A small gearmotor opens a door of a delivery robot through one pair of spur gears. This part is the driving gear.

- Ratio 3:1, slowing down; shafts 22 mm apart.
- The driven gear has 33 teeth of module 1, a pressure angle of 25 degrees and a profile shift of -0.15. Its face covers 1 to 9 mm from the motor shaft's tip.
- The motor shaft is 6 mm across, with a flat 2.5 mm from its axis that runs 9.5 mm from the tip. It points down.
- A bracket lies 15 mm from the tip.
- Torque: 0.7 Nm at most, set by a slip clutch, in both directions.
- Thousands of short strokes a year, indoors, with little care.
- 12,000 a year.

Three to one against 33 teeth gives 11 teeth, and 5.5 + 16.5 mm makes up the 22 mm between shafts. So few teeth are close to undercut even at 25 degrees. A profile shift of +0.15 clears it, and balances the gear's -0.15 so that the centres stay put.

At 0.7 Nm the teeth carry 0.7/0.0055 = 127 N, which is light for sintered steel. Pressing and sintering suits 12,000 a year, and forms teeth and bore in one stroke, as the part is a plain prism without a hub.

The face is 9 mm, half a millimetre past the driven gear at each end, so small errors in height don't shorten the contact. The D-shaped bore is 6.06 mm with its flat at 2.53 mm: it slides on, and the flat takes the torque. As the shaft points down, the pinion must also be glued on, or it drops off: it is pushed up to the end of the flat, which leaves it half a millimetre from the tip, and retaining compound fills the 0.03 mm gap round the shaft. Between bore and tooth root 1.37 mm of metal remains.

CAD program (CadQuery, mm):

```python
"""Door pinion. z = 0 is its lower end, 0.5 mm from the motor shaft's tip; z runs toward the motor."""

import math
import cadquery as cq

SIDES = (1, -1)  # rising and falling flank of a tooth
MODULE = 1
PINION_TEETH = 11
PRESSURE_ANGLE = 25
BACKLASH = 0.08
PROFILE_SHIFT = 0.15


def tan(degrees):
    return math.tan(math.radians(degrees))


def polar(radius, degrees):
    return radius * math.cos(math.radians(degrees)), radius * math.sin(math.radians(degrees))


GEAR_FACE = 8
MOTOR_SHAFT_D = 6
MOTOR_FLAT = 2.5


def d_bore(d, flat):
    """A round hole with one flat, toward +x."""
    y = math.sqrt((d / 2) ** 2 - flat**2)
    return cq.Workplane("XY").moveTo(flat, y).threePointArc((-d / 2, 0), (flat, -y)).close()


def gear_outline(teeth, shift):
    """Full-depth involute teeth, with one tooth on +x; the pair's contact ratio is 1.37."""
    pitch = MODULE * teeth / 2
    base, tip, root = pitch * math.cos(math.radians(PRESSURE_ANGLE)), pitch + (1 + shift) * MODULE, pitch - (1.25 - shift) * MODULE
    thickness = MODULE * (math.pi / 2 + 2 * shift * tan(PRESSURE_ANGLE)) - BACKLASH

    def half_angle(r):
        involute = [math.tan(a) - a for a in (math.radians(PRESSURE_ANGLE), math.acos(min(base / r, 1)))]
        return math.degrees(thickness / (2 * pitch) + involute[0] - involute[1])

    start = max(base, root + 0.5)
    flanks = [[polar(r, 360 * k / teeth - way * half_angle(r)) for r in (root, start, (start + tip) / 2, tip)] for k in range(teeth) for way in SIDES]
    wheel = cq.Workplane("XY").moveTo(*flanks[0][1])
    for rising, falling, following in zip(flanks[::2], flanks[1::2], flanks[2::2] + flanks[:1]):
        wheel = (
            wheel.threePointArc(rising[2], rising[3])
            .lineTo(*falling[3])
            .threePointArc(falling[2], falling[1])
            .lineTo(*falling[0])
            .lineTo(*following[0])
        )
        if following is not flanks[0]:
            wheel = wheel.lineTo(*following[1])
    return wheel.close()


pinion = (
    gear_outline(PINION_TEETH, PROFILE_SHIFT)
    .extrude(GEAR_FACE + 1)
    .cut(d_bore(MOTOR_SHAFT_D + 0.06, MOTOR_FLAT + 0.03).extrude(20))
)

result = pinion
```
